Design the piece that closes the nose of a 30,000 rpm milling spindle against coolant, chips and graphite dust and holds the front bearings' outer rings in place; 600 are needed a year. Measured rearward from the tool face, the shaft is 43 mm across from 4 to 14 mm, its nut is 52 mm across to 17 mm and 66 mm to 33 mm, the first outer ring (75 mm) stands at 34 mm in a 75 mm bore that opens at 22 mm, and the 124 mm nose has its rim at 15 mm round a 119 mm recess with its floor at 22 mm. That floor has six M5 threads on a 100 mm circle from 15° and a 4 mm air hole at 90° on a 109 mm circle, fed at 1.5 bar (angles run anticlockwise, seen from behind); the ring's depth varies slightly between spindles, and the part must stay behind the tool face.

The nut's rim runs at π × 0.066 × 500 = 104 m/s, too fast for a rubbing lip, so air does the sealing. The cap's stepped bore stands 0.3 mm off shaft and nut all round. It is turned from stainless steel 420, which stands the coolant, with spigot and labyrinth cut in one chucking so that the gap stays even.

- **Clamping:** a 74.9 mm spigot reaches the outer ring. Its end is ground to the depth measured on each spindle. It is first turned to 34.5 mm, 0.5 mm past the ring's nominal place: a spigot turned to 34 mm would have nothing to grind off, and a ring 0.2 mm deeper would use up the gap below. The flange stays 0.2 mm off the nose, so the six screws press on the ring and not on the housing.
- **Air:** a 1.6 mm jet feeds a radial drilling and a 4 mm wide groove round the nut. The jet has 2 mm² against π × 43.3 × 0.3 = 41 mm² at the outlet, so it sets the flow.
- **Seals:** an O-ring groove on the spigot keeps coolant out of the bearing bore, and a shallow pocket holds another for the air joint.
- **Screw heads:** sunk 5.5 mm, below the face.

The part in CadQuery (millimetres):

```python
"""Front cap. Stands clear of the nose and clamps the outer rings. Its bore is the fixed half of the air-purged labyrinth.
z runs rearward from 10 mm behind the tool face."""

import cadquery as cq

M3 = (3, 0.5)
M5_CLEAR = 5.5
M5_HEAD = 9
EDGE = 0.3
GRIND_STOCK = 0.5  # on the spigot's end, which is ground to the ring's measured depth
END_EDGE = GRIND_STOCK + 0.2  # leaves about 0.2 after grinding
RUN = 0.1
SEAL_GAP = 0.6
GROOVE_W = {1.5: 2, 2: 2.65, 2.5: 3.15}  # by the O-ring's cord
SEAL_POCKET_D, SEAL_POCKET_L = 8, 0.75  # depth together with CAP_GAP: squeezes the 6 x 1 ring by 25%
NOSE_D = 124
CAP_AT = 10
NOSE_AT = 15
CAP_CIRCLE = 100
RECESS_D = 119
RECESS_AT = 22
WAY_CIRCLE = 109
PURGE_AT = 18.5
JET_D = 1.6
CAP_GAP = 0.2
CAP_SEAL_AT = 28
FRONT_OUTSIDE = 75
FRONT_AT = 34
FRONT_NUT_AT = 14
FRONT_NUT_D = 66
NUT_STEP_D = 52
NUT_STEP_L = 3
SNOUT_D = 43
CAP_L = RECESS_AT - CAP_GAP - CAP_AT
CAP_SINK = 5.5

pad_d, bevel, purge_d = 78, 4, 70
step, end = FRONT_NUT_AT - CAP_AT - 0.5, FRONT_AT - CAP_AT + GRIND_STOCK
nut_floor = step + NUT_STEP_L
rim = NOSE_AT - CAP_GAP - CAP_AT

# Radii of the turned section
pad_r = pad_d / 2
nose_r = NOSE_D / 2
recess_r = (RECESS_D - 0.2) / 2
spigot_r = (FRONT_OUTSIDE - RUN) / 2
snout_r = (SNOUT_D + SEAL_GAP) / 2
nut_step_r = (NUT_STEP_D + SEAL_GAP) / 2
nut_r = (FRONT_NUT_D + SEAL_GAP) / 2

cap = (
    cq.Workplane("XZ")
    .polyline([
        # outside
        (pad_r - EDGE, -1),
        (pad_r, -1 + EDGE),
        (pad_r, 0),
        (nose_r - bevel, 0),
        (nose_r, bevel),
        (nose_r, rim),
        (recess_r, rim),
        (recess_r, CAP_L - EDGE),
        (recess_r - EDGE, CAP_L),
        (spigot_r, CAP_L),
        (spigot_r, end - END_EDGE),
        (spigot_r - END_EDGE, end),
        # bore
        (nut_r + END_EDGE, end),
        (nut_r, end - END_EDGE),
        (nut_r, nut_floor),
        (nut_step_r + EDGE, nut_floor),
        (nut_step_r, nut_floor - EDGE),
        (nut_step_r, step),
        (snout_r + EDGE, step),
        (snout_r, step - EDGE),
        (snout_r, -1 + EDGE),
        (snout_r + EDGE, -1),
    ])
    .close()
    .revolve(360, (0, 0, 0), (0, 1, 0))
)

# Purge groove in the bore
cap = cap.cut(
    cq.Workplane("XY", origin=(0, 0, nut_floor))
    .circle(purge_d / 2)
    .circle(FRONT_NUT_D / 2)
    .extrude(4)
)

# O-ring groove around the spigot
cap = cap.cut(
    cq.Workplane("XY", origin=(0, 0, CAP_SEAL_AT - CAP_AT - GROOVE_W[1.5] / 2))
    .circle(FRONT_OUTSIDE / 2)
    .circle((FRONT_OUTSIDE - 2.3) / 2)
    .extrude(GROOVE_W[1.5])
)

# Screw counterbores and screw holes
cap = cap.cut(
    cq.Workplane("XY")
    .polarArray(CAP_CIRCLE / 2, 15, 360, 6)
    .circle(M5_HEAD / 2)
    .extrude(CAP_SINK)
)
cap = cap.cut(
    cq.Workplane("XY", origin=(0, 0, CAP_SINK))
    .polarArray(CAP_CIRCLE / 2, 15, 360, 6)
    .circle(M5_CLEAR / 2)
    .extrude(CAP_L - CAP_SINK + 1)
)

# Seal pocket and seal air jet
seal_mouth = cq.Workplane("XY", origin=(0, WAY_CIRCLE / 2, CAP_L))
cap = cap.cut(seal_mouth.circle(SEAL_POCKET_D / 2).extrude(-(SEAL_POCKET_L - CAP_GAP)))
cap = cap.cut(seal_mouth.circle(JET_D / 2).extrude(-3.5))  # about 45 L/min at 1.5 bar

# Seal air way, tapped at its mouth
way_mouth = cq.Workplane("XZ", origin=(0, RECESS_D / 2, PURGE_AT - CAP_AT))
cap = cap.cut(way_mouth.circle(2.5 / 2).extrude(25))
cap = cap.cut(way_mouth.circle(M3[0] / 2).extrude(4))

result = cap
```
